- Needed: the floor of two flow channels in a disposable cell culture chip. Cells grow on its upper face and are viewed through it.
- Neighbour above: a flat COC underside, 72 × 25 mm, centred on the datum, with one corner cut by 0.5 mm.
- Open in that face: two grooves 1.5 mm wide, reaching x ±7.3 and y ±22.3, and four dry hollows, 3.6 × 7.8 mm, centred at x ±6.5, y ±30. All must be closed, and the grooves sealed from each other.
- Neighbour below: objectives corrected for 0.17 mm cover glass; cells at most 0.25 mm from the lowest face.
- Loads: 345 mbar in the grooves; a hard squeeze of the chip stretches this face by about 0.4%.
- Surroundings: culture medium, 15 to 37 °C, wipes with 70% ethanol, gloved handling that can catch an edge.
- Quantity: 20,000 a year.

Cells and optics rule out glue, so the film is COC like the face it closes, and the two bond under heat and pressure alone.

Its thickness is 0.19 mm, within the 0.25 mm limit and 0.02 mm over the cover glass that the objectives expect. Sharpness at high aperture has to be tested. Over a 1.5 mm groove, 345 mbar bends it with about 0.0345 × (1.5 / 0.19)² / 2 = 1.1 MPa. The squeeze adds roughly 10 MPa, still well below the resin's strength.

The outline is a plain rectangle, 24 × 71 mm. That leaves about 0.5 mm of the underside bare along each edge, so no film stands out to be caught and peeled. It also clears the cut corner without a cut of its own, and still reaches 1.6 mm past the hollows.

With no holes or shaped edges, it can be slit to width from extruded film and cut to length.

The part in FreeCAD (millimetres):

```python
"""Bottom film."""

import FreeCAD as App
import Part
from FreeCAD import Vector

length = 76
width = 25
step_l = 2
film_t, film_inset = 0.19, 0.5  # of about coverslip thickness, its edges set back so that they don't peel
base_l = length - 2 * step_l
film_w, film_l = width - 2 * film_inset, base_l - 2 * film_inset

film = Part.makeBox(film_w, film_l, film_t, Vector(-film_w / 2, -film_l / 2, 0))

result = film
Part.show(result)
```
